This section of a micro servo's case sits between two covers 11.0 mm apart, passes a 23.2 × 12.6 mm window and carries the drive; 1,000,000 are needed a year. From the case's centre and the section's upper face (22.7 × 12.2 mm, flush with the cover), it holds an 8 × 10 mm motor from below by its 4.00 mm bush at x = -6.3, a fixed 1.20 mm pin at -0.7 sunk 1.8 mm, whose gear rests 0.20 mm up, and a turning 1.20 mm shaft at 5.3 whose 2.0 mm collar brings 15 N down. A sensor hangs under the shaft by 1.0 mm pegs at (0.2, 3.7) and (7.9, 3.7) and by 2.4 mm wide hooks at y = ±4.65 that catch 1.1 mm above it; cover pegs up to 1.25 mm stand at (-9.8, 4.55) and (9.8, -4.55), with 1.2 mm screws in the opposite corners.

Everything hangs from or stands on one deck, so the part is a box open below, moulded in black ABS. The hooks set the deck at 1.0 mm, which leaves them 0.1 mm to snap over its edge.

The motor's 10 mm width and about 0.06 mm of clearance a side leave walls near 1.05 mm. Half a degree of draft widens the outside to 22.9 × 12.4 mm at the lower seam, still inside the window.

The bush hole is 3.98 mm for a press fit. Two ribs beside the motor's inner flat, with the end wall at the other, keep it from turning. The deck alone is too thin to hold the gear pin upright, so a 3.0 mm boss surrounds a blind seat. The seat is 2.0 mm deep, which takes up scatter in the pin's length. The boss stands 0.20 mm above the deck as the gear's rest. The shaft runs in a 1.25 mm hole, countersunk to clear the fillet under its collar.

The model, in CadQuery:

```python
"""Middle case, open side down. The lower seam lies at z = 0, the upper face, from which the brief measures, at z = 11."""

from math import radians, tan
import cadquery as cq

LENGTH, WIDTH = 22.7, 12.2
MIDDLE_H = 11.0
WALL = 1.0
FLOOR = 1.0
RELIEF = 0.05  # off the inside of the end wall beside the motor
DRAFT = 0.5
CORNER_R = 0.4
SEAM_BREAK = 0.1
INSIDE_R, ROOT_R = 0.4, 0.25  # upright corners, and where a wall meets a floor
LEAD_IN = 0.15  # at the mouths of small bores
SLOPE = tan(radians(DRAFT))
SEAM_GROWTH = MIDDLE_H * SLOPE  # a side, from the deck down to the lower seam
CORNER_X, CORNER_Y, CORNER_HOLE = 9.8, 4.55, 1.25
SCREW_CORNERS = [(-CORNER_X, -CORNER_Y), (CORNER_X, CORNER_Y)]
PEG_CORNERS = [(-CORNER_X, CORNER_Y), (CORNER_X, -CORNER_Y)]
STAGE_1 = (0.2, 9, 47, 0.05, 0.5, 1.3, 0.6)
STAGE_4 = (0.4, 7, 23, 0.03, 0.3, 1.2, 0.7)
OUTPUT_X = 5.3
PIN_X = OUTPUT_X - STAGE_4[0] * (STAGE_4[1] + STAGE_4[2]) / 2
MOTOR_X = PIN_X - STAGE_1[0] * (STAGE_1[1] + STAGE_1[2]) / 2
PLAY = 0.05
FLOAT = 0.05
PRESS, SNUG, SLIP = 0.02, 0.05, 0.1  # interference and plays of what stands still
PIN_D = 1.2
PIN_SEAT = 2.0
PIN_BOSS_R = 1.5
FIRST_Z = 0.25
SHAFT_D = 1.2  # but plastic this thin yields under the rated torque: a hardened steel axle
COLLAR_R = 0.1
MOTOR_FLATS = 8.0
MOTOR_BUSH_D = 4.0
MOTOR_RIB_T, MOTOR_RIB_Y, MOTOR_RIB_GAP = 1.0, 2.4, 0.15
POT_W = 9.3
EAR_W = 2.4
EAR_T = 0.6
EAR_BARB = 0.35
POT_PEGS = [(-5.1, 3.7), (2.6, 3.7)]
POT_PEG_D = 1.0
POT_PEG_POINT = 0.2


def rounded_rect(length, width, radius):
    return cq.Sketch().rect(length, width).vertices().fillet(radius)


def case_outline(growth=0):
    return rounded_rect(LENGTH + 2 * growth, WIDTH + 2 * growth, CORNER_R + growth)


def case_room(growth, motor_relief=RELIEF):
    """Inside of the walls."""
    return rounded_rect(
        LENGTH + motor_relief + 2 * (growth - WALL), WIDTH + 2 * (growth - WALL), INSIDE_R
    ).moved(cq.Location(cq.Vector(-motor_relief / 2, 0, 0)))


skin = (
    cq.Workplane("XY")
    .placeSketch(case_outline(SEAM_GROWTH))
    .extrude(MIDDLE_H, taper=DRAFT)
    .faces(">Z")
    .edges()
    .chamfer(SEAM_BREAK)
)
first_rest = (  # rest of the first gear
    cq.Workplane("XY", origin=(PIN_X, 0, MIDDLE_H)).circle(PIN_BOSS_R).extrude(FIRST_Z - FLOAT)
)

rib_x = MOTOR_X + MOTOR_FLATS / 2 + MOTOR_RIB_GAP + MOTOR_RIB_T / 2
ribs = (  # ribs against the motor's flat
    cq.Workplane("XY", origin=(rib_x, 0, 0))
    .rarray(1, WIDTH, 1, 2)
    .slot2D(WIDTH - 2 * MOTOR_RIB_Y, MOTOR_RIB_T, 90)
    .extrude(MIDDLE_H - FLOOR, taper=-DRAFT)
)
room = (
    cq.Workplane("XY")
    .placeSketch(case_room(SEAM_GROWTH / 2))
    .extrude(MIDDLE_H - FLOOR, taper=DRAFT)
    .cut(ribs)
    .faces(">Z")
    .edges()
    .fillet(ROOT_R)
)

ceiling = cq.Workplane("XY", origin=(0, 0, MIDDLE_H - FLOOR))
pin_boss = (  # boss round the gear pin's seat
    ceiling.center(PIN_X, 0).circle(PIN_BOSS_R).extrude(-PIN_SEAT, taper=DRAFT)
)
case = skin.union(first_rest).cut(room).union(pin_boss)

# blind seat of the gear pin
case = case.copyWorkplane(
    cq.Workplane("XY", origin=(PIN_X, 0, MIDDLE_H + FIRST_Z - FLOAT))
).cskHole(PIN_D - PRESS, PIN_D + 2 * LEAD_IN, 90, PIN_SEAT + FIRST_Z - FLOAT)

# lower bearing of the output
case = case.copyWorkplane(
    cq.Workplane("XY", origin=(OUTPUT_X, 0, MIDDLE_H))
).cskHole(SHAFT_D + PLAY, SHAFT_D + PLAY + 2 * COLLAR_R, 90, FLOOR)

corner_holes = (
    cq.Workplane("XY")
    .pushPoints(SCREW_CORNERS + PEG_CORNERS)
    .circle(CORNER_HOLE / 2 + SEAM_GROWTH)
    .extrude(MIDDLE_H, taper=DRAFT)
)
case = case.cut(corner_holes)

motor_hole = ceiling.center(MOTOR_X, 0).circle((MOTOR_BUSH_D - PRESS) / 2).extrude(FLOOR)
motor_mouth = cq.Solid.makeCone(
    MOTOR_BUSH_D / 2 + 2 * LEAD_IN,
    (MOTOR_BUSH_D - PRESS) / 2,
    2 * LEAD_IN,
    pnt=cq.Vector(MOTOR_X, 0, MIDDLE_H - FLOOR),
)
case = case.cut(motor_hole).cut(cq.Workplane(obj=motor_mouth))

pegs = ceiling.center(OUTPUT_X, 0).pushPoints(POT_PEGS)
peg_holes = pegs.circle((POT_PEG_D + SNUG) / 2).extrude(FLOOR)
peg_mouths = (
    ceiling.center(OUTPUT_X, 0)
    .pushPoints(POT_PEGS)
    .circle(POT_PEG_D / 2 + POT_PEG_POINT)
    .extrude(POT_PEG_POINT, taper=45)
)
case = case.cut(peg_holes).cut(peg_mouths)

# windows for the potentiometer's ears
window = EAR_T + EAR_BARB + SLIP
windows = (
    ceiling.center(OUTPUT_X, 0)
    .rarray(1, POT_W + SLIP - window, 1, 2)
    .rect(EAR_W + 2 * SLIP, window)
    .extrude(FLOOR)
)
result = case.cut(windows)
```
